This piece closes one end of a gripper's air cylinder, carries the rod's bush and keeps the shaft wipers in. We need 1,200 a year.

Datum: the middle of the face that lies on the housing; y is the long way.

- Housing: 52 x 40 mm, with mounting plates flush on its back and underside. Its cylinder mouth is 20.4 mm; an air hole opens 3.75 mm down. Round the mouth, a recess 24 mm across and 1.2 mm deep holds a 21 x 1.5 mm O-ring, which seals against this piece. M3 threads lie 15 mm out on both axes. A 3 mm dowel at y = 21.5 stands out 3.5 mm.
- Rod bush: 11.03 mm outside, on the centre, with a 13 mm flange on the cylinder side.
- Four 9.49 mm shafts at y = ±17, z = ±11. Each has a wiper with a heel 14.4 mm across and 2.5 high against the housing, and a lip 11.7 mm across pointing out.
- A moving jaw comes within 6.5 mm of the datum face.

Air at 7 bar acts out to a 24 mm circle. Chips and oil mist outside.

Air pushes the plate off with 0.7 × 452 mm² = 317 N. Four M3 screws hold that easily, so the thickness follows from the wipers and screw heads: 5 mm, which leaves the jaw 1.5 mm. The plate is milled from 6061-T6 and hard anodised.

A spigot 20.35 mm across centres it in the cylinder. At 3.5 mm long it stops short of the air hole. Spigot, seal face and the 11 mm bush bore are turned in one chucking, so the rod runs true to the cylinder.

The dowel only sets the angle. Its slot is 3.04 mm wide but 3.6 mm long toward the centre, so it can't fight the spigot.

Each wiper's heel sits in a 14.3 mm recess 2.5 mm deep, which grips it by 0.1 mm. The 12 mm hole beyond leaves a shoulder that traps the heel and frees the lip. The outline is 51.6 x 39.6 mm, 0.2 mm inside the housing, to clear the mounting plates.

The part in CadQuery (millimetres):

```python
"""End plate. The inner face lies on z = 0; the spigot points to -z. x here is the brief's y, and y is its z."""

import math

import cadquery as cq

DEPTH = 52
HEIGHT = 40
PLATE_T = 5
SET_BACK = 0.2  # plates and jaws stand under the body's mounting faces
EDGE = 0.3  # broken outer edges
LEAD_IN = 0.4  # mouths of bores and seats
JAW_W, JAW_H = DEPTH - 2 * SET_BACK, HEIGHT - 2 * SET_BACK
CLEARANCE = {3: 3.4, 5: 5.5}
COUNTERSUNK_HEAD = {3: (6.72, 1.86)}  # ISO 10642: across, high
SHAFT_U, SHAFT_V = 17, 11
WIPER_OD = 14.3
WIPER_HEEL = 2.5
RACK_SPOT, GUIDE_SPOT = (-SHAFT_U, -SHAFT_V), (SHAFT_U, SHAFT_V)
PASSING_SPOTS = [(-SHAFT_U, SHAFT_V), (SHAFT_U, -SHAFT_V)]  # the other jaw's shafts
SHAFT_SPOTS = [RACK_SPOT, GUIDE_SPOT, *PASSING_SPOTS]
RELIEF_D = 20.4
SPIGOT_D, SPIGOT_L, SPIGOT_CHAMFER = RELIEF_D - 0.05, 3.5, 0.3  # swells 0.02 round the bush; it leaves the feed hole open
ROD_BUSH_OD = 11
PLATE_SHAFT_HOLE = 12  # round the wiper's lip
PLATE_SCREW = 3
PLATE_SCREW_SINK, PLATE_SCREW_R = 0.2, 15
PLATE_SCREW_SPOTS = [(-PLATE_SCREW_R, 0), (0, -PLATE_SCREW_R), (PLATE_SCREW_R, 0), (0, PLATE_SCREW_R)]
DOWEL_D = 3
DOWEL_SPOT = (21.5, 0)
DOWEL_SLOT_W, DOWEL_SLOT_L = DOWEL_D + 0.04, DOWEL_D + 0.6  # radial, so that the spigot alone centres the plate


def countersunk(body, d, sink):
    """The seat of an ISO 10642 screw whose head lies `sink` under the face."""
    across, high = COUNTERSUNK_HEAD[d]
    angle = 2 * math.degrees(math.atan((across / 2 + sink - d / 2) / (high + sink)))
    return body.cskHole(CLEARANCE[d], across + 2 * sink, angle)


plate = (
    cq.Workplane("XY")
    .rect(JAW_W, JAW_H)
    .extrude(PLATE_T)
    .edges("|Z")
    .chamfer(EDGE)
    .faces(">Z")
    .edges()
    .chamfer(EDGE)
)

# shaft holes, with the wipers' seats in the inner face
plate = (
    plate.faces("<Z")
    .workplane(origin=(0, 0, 0))
    .pushPoints(SHAFT_SPOTS)
    .cboreHole(PLATE_SHAFT_HOLE, WIPER_OD, WIPER_HEEL)
    .edges("%CIRCLE")
    .edges("<Z or >Z")
    .chamfer(EDGE)
)

spigot = (
    cq.Workplane("XY")
    .circle(SPIGOT_D / 2)
    .extrude(-SPIGOT_L)
    .faces("<Z")
    .edges()
    .chamfer(SPIGOT_CHAMFER)
)
plate = plate.union(spigot)

# rod bush bore
plate = plate.faces(">Z").workplane(origin=(0, 0, 0)).hole(ROD_BUSH_OD)
plate = plate.faces(">Z").edges(cq.selectors.RadiusNthSelector(0)).chamfer(EDGE)
plate = plate.faces("<Z").edges(cq.selectors.RadiusNthSelector(0)).chamfer(LEAD_IN)

plate = countersunk(
    plate.faces(">Z").workplane(origin=(0, 0, 0)).pushPoints(PLATE_SCREW_SPOTS),
    PLATE_SCREW,
    PLATE_SCREW_SINK,
)

plate = (
    plate.faces(">Z")
    .workplane(origin=(0, 0, 0))
    .pushPoints([DOWEL_SPOT])
    .slot2D(DOWEL_SLOT_L, DOWEL_SLOT_W)
    .cutThruAll()
)

result = plate
```
